In a traction battery, two rows of four aluminium-cased cells are pressed together lengthwise. Neighbouring cans are at different voltages and must never touch, even when they swell and rub as the vehicle shakes. One sheet in each of the three gaps serves both rows; at 150 batteries a year that is 450 sheets.

The cans are 174 mm wide and 204 mm tall, with 22 mm between the rows. Measured from the cans' feet, two M8 tie rods run between the rows at 56 and 141 mm, and copper links, which rest on the cells' poles 208 mm up, bow upward over each gap, with their undersides at 218 mm. The pressing force reaches 6.9 kN a row. The sheet should take up little length and must not feed a fire.

Polycarbonate of flame class V0 insulates, resists rubbing and doesn't creep away under pressure as a soft foil might. At 6,900 / (174 × 204) = 0.19 MPa the load is slight, so 1 mm is enough, and three sheets lengthen the stack by only 3 mm.

The sheet is 370 mm wide, exactly two cans and the gap between them. It starts level with the cans' feet and stands 206 mm high. The 2 mm above the cans keep a straight loose strand from bridging two top edges, though a bent one can still reach over, so none may be left in the battery. Below the bows of the copper links 12 mm still remain.

Two 9 mm holes let the tie rods through, which then keep it in place. It is die-cut from flat sheet, because a laser chars the edges of polycarbonate, and char can conduct.

The part in CadQuery (millimetres):

```python
"""Cell separator. Keeps the cans of neighbouring cells apart over their whole face, in both rows.

y runs upward from the underside of the battery's tray, 9 mm below the cans' feet.
"""

import cadquery as cq

CLEAR = {3: 3.4, 4: 4.5, 5: 5.5, 6: 6.6, 8: 9, 10: 11, 12: 13.5, 16: 17.5}
TRAY_T = 6
CELL = (174, 72, 204)
LINER_T = 3
SEPARATOR_T = 1
STACK_SIZE = (370, 190)
TIE_RODS = [(0, 65), (0, 150)]
CELL_FLOOR = TRAY_T + LINER_T
thickness = SEPARATOR_T
foot = 0
height = CELL[2] + 2

plate = (
    cq.Workplane("XY")
    .moveTo(0, CELL_FLOOR + foot + height / 2)
    .rect(STACK_SIZE[0], height)
    .extrude(thickness)
    .edges("|Z")
    .fillet(foot + 2)
    .faces(">Z")
    .workplane(origin=(0, 0, 0))
    .pushPoints(TIE_RODS)
    .hole(CLEAR[8])
)

result = plate
```
